Please design the feeler for a solar-powered insect. Its movement is what people notice, so it should look like an insect's, sweeping back toward its tip. The tip must be about 26 mm from the swing axis.

Distances forward are from the middle of the movement. The feeler is held in slots 0.4 mm wide in the coil's carrier, 4.4 mm across, with its centre 6.4 mm forward, and it crosses the axis there through a 0.5 mm hole. A fixed finger with a solder drop stands from 7.2 mm forward, reaching 5.7 mm out from the axis; the feeler passes behind it. A solar panel's front edge is 1.5 mm behind the middle, and the tip swings above it.

The drive has only about 2 µN m to spare, so the feeler must balance about the axis. A bead of 0.016 g with a 0.4 mm hole is available for that. Swing is 52 degrees, up to twice a second, indoors. 400 a year.

Balance decides the material. In 0.3 mm aluminium wire the feeler's moment about the axis is about 0.07 g mm, which the 0.016 g bead cancels some 4 mm below the axis. Steel is nearly three times as heavy and would put the bead between 10 and 11 mm out, on a tail twice as long.

The wire is 5052-H32, bent to a 0.9 mm radius, three diameters. A straight tail of 5.8 mm leaves room to slide the bead until it balances. Above the axis the wire runs straight to 6.3 mm, past the fixed finger and its solder, before it cranks 3 mm forward. The last 20 mm rakes back by 20 degrees and brings the tip to 26 mm.

Without the crank, that rake would leave the tip only about 1 mm ahead of the panel's edge; with it there are 4 mm. The wire is frail: it starts to yield at about 0.02 N on the tip, and must be straightened by hand if it is caught.

The part in CadQuery (millimetres):

```python
"""Feeler. The origin is on the swing axis, 6.4 mm forward of the movement's middle; y runs out toward the tip, z forward."""

from math import cos, radians, sin
import cadquery as cq

FEELER_D = 0.3
FEELER_BEND_R = 0.9
FEELER_ROOT, FEELER_CRANK, FEELER_L, FEELER_RAKE = 7.2, 3, 20, 20
FEELER_TAIL = 5.8
FEELER_CORNERS = [(0, -FEELER_TAIL, 0), (0, FEELER_ROOT, 0), (0, FEELER_ROOT, FEELER_CRANK),
                  (0, FEELER_ROOT + FEELER_L * cos(radians(FEELER_RAKE)), FEELER_CRANK - FEELER_L * sin(radians(FEELER_RAKE)))]

path = cq.Wire.makePolygon([cq.Vector(*c) for c in FEELER_CORNERS]).fillet(FEELER_BEND_R)
wire = cq.Workplane("ZX", origin=FEELER_CORNERS[0]).circle(FEELER_D / 2).sweep(path)

result = wire
```
